Join a servomotor to the back of a rotary table's gearbox, in line. Zero is the gearbox's rear face, plus toward the motor.

- Gearbox: 126 mm across; spigot 69.98 × 5; M6 threads, 9 deep, at 50 mm radius and 67.5°, 112.5°, 247.5° and 292.5°; a 4 mm dowel at 50 mm and 0°, 3.5 proud.
- Motor: pilot 79.98 × 3; four 6.6 mm holes on a 100 mm circle from 45°, flange 10 thick; shaft 19 × 40.
- The motor shaft enters a sleeve that ends at +22 and has its floor at −17.
- A clamp ring, 48 mm across, sits at +7 to +21. Its M6 screw (head 10 mm), 17 mm off the axis, is tightened from the side at 180°.

The motor weighs 5 kg and gives up to 14 N m. With the axis level and 270° down, oil seeping past the gearbox seal must not collect. Spatter and dust outside. 300 a year.

Length comes first. At 26 mm the motor's pilot stays 1 mm behind the sleeve, and the shaft's tip 3 mm short of its floor.

Motor and gear shaft are clamped rigidly, so their bores must be in line: the part is turned from C45 tube, and the 70 and 80 mm pilots are ground together. Loads are small. The outside keeps the gearbox's 126 mm and is painted.

The gearbox screws sit in counterbores 8 mm deep, so that their heads clear the motor's flange; the motor's four threads are 12 mm deep, beside them.

At 180° a 30 × 12 mm window opens at the clamp's height. Its width lets the key come in about 20° aslant, as the off-axis screw needs. A recess around it, 58 × 14 mm with a flat floor and two M5 threads, takes a lid.

At 270°, the bottom, a 4 mm weep hole from a flat notch lets seeped oil out. There is none at 90°: a 4 mm hole there would face up, drain nothing, and let spatter and dust fall in toward the gearbox seal.

The model, in CadQuery:

```python
"""Motor adapter. The gearbox's rear face is at z = 0 and the motor lies toward -Z, so the brief's +22 is z = -22 here."""

import cadquery as cq
from math import cos, radians, sin, tan

SMALL_EDGE = 0.3
EDGE = 0.5
DRILL_POINT = 140
TAP_DRILL = {3: 2.5, 5: 4.2, 6: 5, 12: 10.2}
CLEARANCE = {3: 3.4, 5: 5.5, 6: 6.6, 8: 9}  # ISO 273
COUNTERBORE = {5: 9, 6: 11}
DOWEL_DEPTH = 4.5
DOWEL_FREE = 4.2
BODY_D = 126
NOSE_D = 70
JOIN_R, JOIN_AT, JOIN_M = 50, (67.5, 112.5, 247.5, 292.5), 6
JOIN_SINK = 8
ADAPTER_L, SLOT_BACK, SLOT_W = 26, 14, 14
SLOT_AT, SLOT_L, SLOT_FLOOR = 180, 58, 54
NOTCH_AT, NOTCH_L, NOTCH_FLOOR = 270, 42, 58
LID_PITCH = 46
LID_M = 5
LID_THREAD, LID_DRILL = 8, 10
WINDOW_L, WINDOW_W = 30, 12  # for the clamp's screw and key
WEEP_D = 4  # lets out oil that passes the input seal
MOTOR_PILOT_D = 80
MOTOR_PILOT_L = 3
MOTOR_PCD, MOTOR_M, MOTOR_THREAD, MOTOR_DRILL = 100, 6, 12, 14
PILOT_FLOOR = MOTOR_PILOT_L + EDGE - ADAPTER_L


def polar(radius, angle):
    return radius * cos(radians(angle)), radius * sin(radians(angle))


def circle_of(diameter, count, start=0):
    return [polar(diameter / 2, start + 360 * k / count) for k in range(count)]


JOIN_HOLES = [polar(JOIN_R, angle) for angle in JOIN_AT]
JOIN_DOWEL = polar(JOIN_R, 0)
MOTOR_HOLES = circle_of(MOTOR_PCD, 4, 45)
LID_HOLES = circle_of(LID_PITCH, 2)


def turned(points):
    """A piece revolved about Z from its (radius, z) half section."""
    return cq.Workplane("XZ").polyline(points).close().revolve(360, (0, 0, 0), (0, 1, 0))


def side(radius, angle, z):
    """A workplane on the side of a round piece; its x runs round the piece."""
    return cq.Workplane(
        cq.Plane(
            origin=(*polar(radius, angle), z),
            xDir=(*polar(1, angle + 90), 0),
            normal=(*polar(1, angle), 0),
        )
    )


def point_length(diameter):
    return diameter / 2 / tan(radians(DRILL_POINT / 2))


def drilled_hole(diameter, depth):
    r = diameter / 2
    return turned([(0, 0), (r, 0), (r, -depth), (0, -depth - point_length(diameter))]).val()


def tapped_hole(size, thread, drilled):
    r, drill_r = size / 2, TAP_DRILL[size] / 2
    return turned(
        [
            (0, 0),
            (r + SMALL_EDGE, 0),
            (r, -SMALL_EDGE),
            (r, -thread),
            (drill_r, -thread),
            (drill_r, -drilled),
            (0, -drilled - point_length(TAP_DRILL[size])),
        ]
    ).val()


back = cq.Workplane(cq.Plane(origin=(0, 0, -ADAPTER_L), xDir=(1, 0, 0), normal=(0, 0, -1)))
floor = side(SLOT_FLOOR, SLOT_AT, -SLOT_BACK)
notch = side(NOTCH_FLOOR, NOTCH_AT, -SLOT_BACK)

motor_hole = tapped_hole(MOTOR_M, MOTOR_THREAD, MOTOR_DRILL)
dowel_hole = drilled_hole(DOWEL_FREE, DOWEL_DEPTH)
lid_hole = tapped_hole(LID_M, LID_THREAD, LID_DRILL)

adapter = turned(
    [
        (NOSE_D / 2, -EDGE),
        (NOSE_D / 2 + EDGE, 0),
        (BODY_D / 2 - SMALL_EDGE, 0),
        (BODY_D / 2, -SMALL_EDGE),
        (BODY_D / 2, EDGE - ADAPTER_L),
        (BODY_D / 2 - EDGE, -ADAPTER_L),
        (MOTOR_PILOT_D / 2 + EDGE, -ADAPTER_L),
        (MOTOR_PILOT_D / 2, EDGE - ADAPTER_L),
        (MOTOR_PILOT_D / 2, PILOT_FLOOR),
        (NOSE_D / 2, PILOT_FLOOR),
    ]
)
adapter = (
    adapter.copyWorkplane(back)
    .pushPoints(JOIN_HOLES)
    .cboreHole(CLEARANCE[JOIN_M], COUNTERBORE[JOIN_M], JOIN_SINK)
    .copyWorkplane(back)
    .pushPoints(MOTOR_HOLES)
    .cutEach(lambda loc: motor_hole.moved(loc), True)
    .copyWorkplane(cq.Workplane("XY"))
    .pushPoints([JOIN_DOWEL])
    .cutEach(lambda loc: dowel_hole.moved(loc), True)
)
adapter = (
    adapter.cut(floor.slot2D(SLOT_L, SLOT_W).extrude(BODY_D / 2))
    .cut(floor.slot2D(WINDOW_L, WINDOW_W).extrude(-SLOT_FLOOR, combine=False))
    .copyWorkplane(floor)
    .pushPoints(LID_HOLES)
    .cutEach(lambda loc: lid_hole.moved(loc), True)
)
adapter = adapter.cut(notch.slot2D(NOTCH_L, SLOT_W).extrude(BODY_D / 2)).cut(
    notch.circle(WEEP_D / 2).extrude(-NOTCH_FLOOR, combine=False)
)

result = adapter
```
